Close the feed end of a gripper's ejector block. The end face measures 116 x 35 mm. From its centre, two air bores lie at ±13 along the long side. Each is counterbored to 22, 1.5 deep, for an O-ring of 2 mm cord. Two M5 threads, 14 deep, lie at ±48 on the same line.

The bores hold compressed air at 6 bar whenever the gripper is working, and must not leak. The part comes off when an ejector is serviced. It sits on the outside of the gripper, where cartons may brush against it. We need 150 a year, one per robot.

Air at 6 bar pushes on each 22 mm ring with 0.6 x 380 = 228 N, while the screws hold only at the ends. So stiffness decides the thickness.

Milled from aluminium flat bar, 8 thick, the cap bows by at most 0.07 mm between the screws. The O-rings are squeezed by 0.5, so they stay tight. At 4 mm it would bow eight times as far, 0.59, and leak. Stress is low, at about 21 MPa.

The inner face is plain, because the ring seats are already in the block and the cap can lie metal to metal. It has the outline of the end face, with corners rounded by 2 where cartons may brush. Two 5.5 holes take the M5 screws. It is anodised red.

The model, in OpenSCAD:

```openscad
// Blank cap.

$fn = 96;

BLOCK_W = 116;
BLOCK_H = 35;
END_CAP_T = 8;
END_SCREWS = [[-48, 0], [48, 0]];
CAP_R = 2;
CLEAR_M5 = 5.5;
eps = 0.01;

module rounded_rectangle(width, height, r) {
    offset(r = r)
        square([width - 2 * r, height - 2 * r], center = true);
}

module drilled(places, d, depth) {
    for (p = places)
        translate([p[0], p[1], -eps])
            cylinder(d = d, h = depth + 2 * eps);
}

difference() {
    linear_extrude(height = END_CAP_T)
        rounded_rectangle(BLOCK_W, BLOCK_H, CAP_R);
    drilled(END_SCREWS, CLEAR_M5, END_CAP_T);
}
```
